Once the coils lie in the 24 slots of a spindle motor, something must close each slot so that no wire can work out toward the rotor. Inside its paper lining a slot is 5.5 mm wide; two steel lips narrow it to a 2.8 mm mouth, and their inner faces lie 39.2 mm off the axis, 1.2 mm back from the stator bore. The core is 160 mm long, its lining stands out 3 mm at each end, the winding reaches 155 °C and is varnished afterwards, and the closure must insulate at 520 V.

The closure has to span a 2.8 mm mouth, insulate, and take little room from the copper. A solid bar would do the first two but waste slot depth. I fold a channel from 0.5 mm aramid paper, which stands the heat and soaks up varnish.

The channel is 5.5 mm wide, to fill the lined slot, with legs 3 mm high that point away from the rotor. The legs lie between coil and lining, so the coil itself presses them outward and holds the channel in place. Its outside corners have a 1 mm radius. That leaves a flat 3.5 mm wide, which still bridges the mouth and rests on both lips.

It is 166 mm long, as long as the lining, so no wire meets bare steel at the ends.

The model, in build123d:

```python
"""Slot wedge."""

from build123d import *

STACK_L = 160
SLOT_W = 6
SLOT_FROM = 39.2
LINER_T = 0.25
LINER_OUT = 3
WEDGE_T = 0.5
WEDGE_LEG = 3


def rear_face(y=0):
    """A plane across the axis that is drawn on in x and z; it looks to the rear."""
    return Plane.XZ.offset(-y)


def rounded(corners):
    with BuildSketch() as outline:
        Polygon(*[corner[:2] for corner in corners], align=None)
        for x, y, radius in corners:
            if radius:
                fillet(outline.vertices().sort_by_distance((x, y, 0))[0], radius)
    return outline.sketch


def wedge_room(inset=0):
    """What the slot wedge's outside encloses, or with its thickness as `inset` its inside."""
    half, radius = SLOT_W / 2 - LINER_T - inset, 2 * WEDGE_T - inset
    return rounded([(SLOT_FROM + inset, -half, radius), (SLOT_FROM + WEDGE_LEG, -half, 0), (SLOT_FROM + WEDGE_LEG, half, 0), (SLOT_FROM + inset, half, radius)])


with BuildPart() as piece:
    with BuildSketch(rear_face()):
        add(wedge_room())
        add(wedge_room(WEDGE_T), mode=Mode.SUBTRACT)
    extrude(amount=-STACK_L - 2 * LINER_OUT)

result = piece.part
```
